- Carries a lever's quarter turn to the ball of a 35 bar gas valve. Heights are from the ball's centre.
- Ball: 18 mm across, with its top at 8.87, beside the slot; slot 3 mm wide, floor at 6.3.
- Body: 9 mm hole from 10.5 to 11.8, over a 12.4 mm recess. Below lies a 19 mm bore along the pipe, open at one end.
- A 0.5 mm plastic thrust washer, 12 x 9 mm, lies under the hole.
- PTFE packing, 8.93 mm bore, from 11.8 to 13.8; fitted from outside, unscratched.
- Springs push the lever outward with 500 N.
- Lever: underside at 16.7, 3 mm thick; opening 8.25 mm round, 5.25 mm across flats, which stand square to the slot's sides. Above it, a 0.8 mm washer and a 4 mm M8 nut.
- With the lever off, pressure must not eject this part.
- Loads: 4.25 N m turning; careless pushes, 1,070 N sideways at 18.2 or 10.2 N m of tilt along the flats of the lever's opening.
- 1,000 a year.

Pressure must not eject the stem, so it goes in from inside and a 12 mm collar holds it behind the 9 mm hole. Springs and gas press that collar on its washer with 500 + 3.5 x 64 = 724 N, or 15 MPa.

- **Length:** 18 mm, so that it can stand upright while it slides along the 19 mm bore.
- **Sealing land:** 8.95 mm. The M8 thread above is smaller, so the packing passes over it untouched.
- **Tang:** 2.9 mm thick, with 0.1 mm of play in the slot. At full torque it sees 4,250 / 20 mm³ = 213 MPa in shear. Cold-drawn bar with a yield of 380 MPa bears about 220, so the margin is thin and needs a test.
- **Upper flats:** 5 mm apart, they drive the lever, which rests on the shoulder at 16.7.
- **Careless pushes:** tilting is the worst, with 10,200 / 43 mm³ = 237 MPa of bending at these flats.

It is turned from 316L, as the gas touches it, and both pairs of flats are milled.

The model, in build123d:

```python
"""Ball stem. Put in from inside the body, it can't blow out. Its tang drives the ball, and its flats take the lever.
Its thread is smaller than its sealing land, so that the packing passes over it untouched."""

import math
from types import SimpleNamespace as Sizes
from build123d import *

BALL = Sizes(d=18, bore=9, edge=0.4, slot=3, slot_floor=6.3, cavity=19, seat_face=6.3, seat_back=9.5)
BALL_STEM = Sizes(d=9, foot=6.5, collar_z=9.1, shoulder=16.7, top=24.5, thread=8, pitch=1.25, flats=5)
PACKING = Sizes(d=12, recess=12.4, washer_z=10, roof=10.5, floor=11.8, follower_z=13.8, springs_z=15)
PLAY = 0.1
EDGE = 0.5  # broken edges
LEAD_IN = 0.3  # on what is pressed in


def outline(plane, *points):
    """A closed outline. (u, v, r) rounds that corner; (u, v, um, vm) is reached by an arc through (um, vm)."""
    with BuildSketch(plane) as sketch:
        with BuildLine():
            for a, b in zip(points, points[1:] + points[:1]):
                if len(b) == 4:
                    ThreePointArc(a[:2], b[2:], b[:2])
                elif math.dist(a[:2], b[:2]) > 1e-6:
                    Line(a[:2], b[:2])
        make_face()
        for u, v, r in (p for p in points if len(p) == 3):
            fillet(sketch.vertices().sort_by_distance((u, v, 0))[0], r)
    return sketch.sketch


def section(*points):
    """The half section of a piece that is turned about Z, as (radius, z)."""
    return outline(Plane.XZ, *points)


def steps(*rows):
    """Section points of diameters in a row, each given as (diameter, from, to)."""
    return [(d / 2, z) for d, *ends in rows for z in ends]


def level(z):
    return Plane.XY.offset(z)


def beyond_flats(af, z, sides=6):
    """What is milled away to leave six, four or two flats."""
    with BuildSketch(level(z)) as sketch:
        Circle(2 * af)
        if sides == 6:
            RegularPolygon(af / 2, sides, major_radius=False, mode=Mode.SUBTRACT)
        else:
            Rectangle(af, af if sides == 4 else 5 * af, mode=Mode.SUBTRACT)
    return sketch.sketch


s, box, land = BALL_STEM, PACKING, BALL_STEM.d - PLAY / 2
with BuildPart() as part:
    revolve(section((0, s.foot), *steps((land, s.foot, s.collar_z), (box.d, s.collar_z, box.washer_z),
                                        (land, box.washer_z, s.shoulder - EDGE)), ((land - LEAD_IN) / 2, s.shoulder),
                    *steps((s.thread, s.shoulder, s.top - EDGE)), (s.thread / 2 - EDGE, s.top), (0, s.top)), Axis.Z)
    extrude(beyond_flats(BALL.slot - PLAY, s.foot, 2), s.collar_z - s.foot, mode=Mode.SUBTRACT)
    extrude(beyond_flats(s.flats, s.shoulder, 2).rotate(Axis.Z, 90), s.top - s.shoulder, mode=Mode.SUBTRACT)

result = part.part
```
